- Holds the rear foot of a kettle's arched handle to the body.
- Datum: the hob's surface and the kettle's upright axis.
- Body: 0.5 mm stainless. Its shoulder is curved to 70 mm radius, centred 20.3 mm out and 56.7 mm high, and runs round the axis.
- Handle: an M4 screw enters its foot from behind, 78 mm out and 116.9 mm high. The screw's axis is tilted 16° from level, its head lower. The foot is 20.5 mm wide and has a flat seat square to the screw, in a recess that runs right across it, open at both sides, and ends 10.5 mm above the screw.
- The handle's front end is fixed first. Its height against this end scatters by a few tenths of a millimetre.
- Carries 22 N upward from the handle.
- Little heat should pass from the body to the handle.
- Kitchen damp; 100,000 a year.

A strip with a bent foot does this, stamped from 1.5 mm stainless 304 so that it can be spot welded to the body.

The leg is 20 mm wide and 24 mm long and leans out 16°, flat against the handle's seat. Its top stands 10 mm above the screw, 0.5 mm short of the recess's end. The screw passes a slot 4.5 mm wide and 6 mm long, which gives it 1 mm each way. The handle can sit 1 mm high but only 0.5 mm low, where the recess's end meets the bracket's top; that still covers a scatter of a few tenths.

The foot runs 16 mm down the shoulder and is hollowed both ways to lie on it, since a flat foot would touch the double curve at one point and weld badly. The screw lies only about 4 mm outside the root of the leg, so 22 N bends it with 88 N·mm. Over a section modulus of 20 × 1.5² / 6 = 7.5 mm³ that is about 12 MPa. The small foot is the only place where the bracket takes heat from the body.

The model, in CadQuery:

```python
"""Rear bracket.

The origin is where the screw's axis meets the handle's seat, not the hob and the kettle's axis.
Y runs down the leg, and Z along the screw toward its head.
"""

import math

import cadquery as cq

SHOULDER_R = 70
STRAP_T, STRAP_W, STRAP_L, STRAP_LEAN, STRAP_CORNER = 1.5, 20, 24, 16, 1  # rear bracket
STRAP_AT, STRAP_FOOT = 39, 13  # the angle of its heel up the shoulder, and the arc of its foot
STRAP_SWING = 92  # from its screw down to the axis about which the foot curves as the shoulder does
SCREW_DOWN, SCREW_SLOT = 10, 6  # the screw below its top, in a slot that takes up the welds' scatter
SCREW_HOLE = 4.5


def polar(centre, length, angle):
    a = math.radians(angle)
    return centre[0] + length * math.cos(a), centre[1] + length * math.sin(a)


STRAP_TURN = STRAP_AT + STRAP_LEAN

# Centres of the heel's bend and of the foot's curve, as (radius, height) about the swing axis
HEEL_ANGLE = 90 - STRAP_TURN
TOE_ANGLE = HEEL_ANGLE + STRAP_FOOT
FOOT_END = HEEL_ANGLE + 2 * STRAP_FOOT
HEEL = (STRAP_SWING + SCREW_DOWN - STRAP_L, 2 * STRAP_T)
FOOT = polar(HEEL, -(SHOULDER_R + 2 * STRAP_T), HEEL_ANGLE)
STRAP_END = STRAP_SWING + 2 * SCREW_DOWN


def strap_sheet():
    """The rear bracket's sheet, turned about its swing axis and run on past both ends."""
    outside = SHOULDER_R + STRAP_T
    bend = -90 - STRAP_TURN / 2
    return (
        cq.Workplane("XZ", origin=(0, STRAP_SWING, 0))
        .moveTo(STRAP_END, STRAP_T)
        .lineTo(HEEL[0], STRAP_T)
        .threePointArc(polar(HEEL, STRAP_T, bend), polar(FOOT, outside, HEEL_ANGLE))
        .threePointArc(polar(FOOT, outside, TOE_ANGLE), polar(FOOT, outside, FOOT_END))
        .lineTo(*polar(FOOT, SHOULDER_R, FOOT_END))
        .threePointArc(polar(FOOT, SHOULDER_R, TOE_ANGLE), polar(FOOT, SHOULDER_R, HEEL_ANGLE))
        .threePointArc(polar(HEEL, 2 * STRAP_T, bend), (HEEL[0], 0))
        .lineTo(STRAP_END, 0)
        .close()
        .revolve(360, (0, 0, 0), (0, 1, 0))
    )


# A flat leg, and a foot that is hollowed both ways to lie on the shoulder
outline = (
    cq.Workplane("XY", origin=(0, STRAP_L - SCREW_DOWN, 0))
    .box(STRAP_W, 2 * STRAP_L, 2 * STRAP_L)
    .edges("|Z")
    .fillet(STRAP_CORNER)
)
slot = cq.Workplane("XY").slot2D(SCREW_SLOT, SCREW_HOLE, 90).extrude(STRAP_L, both=True)

toe = cq.Plane(
    origin=(0, STRAP_SWING - FOOT[0], FOOT[1]),
    xDir=(1, 0, 0),
    normal=(0, math.sin(math.radians(TOE_ANGLE)), math.cos(math.radians(TOE_ANGLE))),
)
beyond_toe = cq.Workplane(toe).rect(4 * SHOULDER_R, 4 * SHOULDER_R).extrude(2 * STRAP_L)

bracket = (
    strap_sheet()
    .intersect(outline)
    .cut(slot)
    .cut(beyond_toe)
    .faces(">Y")
    .edges("<X or >X")
    .fillet(STRAP_CORNER)
)

result = bracket
```
